The head of a benchtop laboratory pump comes off for cleaning without tools. Two long screws hold it to the drive's bracket, each turned by a separate knob. Design the screw without the knob.

- Distances run forward from the bracket's seating face. Behind this face lies an M4 thread, 10 mm long, in die-cast aluminium.
- The head's front face, on which the knob bears, is at 54.5 mm.
- The straight passage through the head's plastic pieces is 4.4 mm across at its narrowest.
- The knob has an M4 thread 6.2 mm deep, open toward the head.
- Fingers tighten it to about 0.3 N m, and undo it for each cleaning.
- It meets water, leaked laboratory liquids and 70% ethanol.
- 4,000 a year.

The screw has to reach through 54.5 mm of head and hold in a soft aluminium thread that is used again and again. I make it a stud 69 mm long: 9.5 mm in the bracket, 54.5 mm through the head and 5 mm in the knob. The 9.5 mm spreads the wear over many threads, at the price of about 13.5 turns.

It is 303 stainless, which cuts well and stands ethanol and most water-based liquids. The stock is drawn 4 mm bar, the size of the thread itself, so the 50 mm between the threads needs no turning. It has 0.2 mm all round in the narrowest passage.

The bracket end is threaded for 12 mm, 2.5 mm more than enters, so the head seats before the thread runs out. The knob end has 7 mm. Nothing in its shape keeps it from turning in the knob, and undoing could take the knob off and leave the stud in the bracket. So I fix its 5 mm there with permanent thread lock, of a kind that cures on stainless steel and stands ethanol. Both threads are degreased first, the stud is screwed in until 64 mm stand out of the knob, and the lock cures before the screw is used. Knob and stud then turn and come out as one. Chamfers of 0.5 mm reach below the thread's root and help it start.

Finger torque pulls with about 0.3 / (0.2 × 0.004) = 375 N. On the thread's 8.78 mm² that is 43 MPa, which is low for this steel.

The model, in FreeCAD:

```python
"""Mounting screw. z runs forward from the head's front face, which is 54.5 mm in front of the bracket's seating face."""

import FreeCAD as App
import Part
from FreeCAD import Vector

MOUNT_D = 4
MOUNT_L = 64
KNOB_SEAT = 5

# M4 at both ends; the front end is fixed in the knob with permanent thread lock
screw = Part.makeCylinder(MOUNT_D / 2, KNOB_SEAT + MOUNT_L, Vector(0, 0, -MOUNT_L))
rims = [e for e in screw.Edges if isinstance(e.Curve, Part.Circle)]
screw = screw.makeChamfer(0.5, rims)

result = screw
Part.show(result)
```
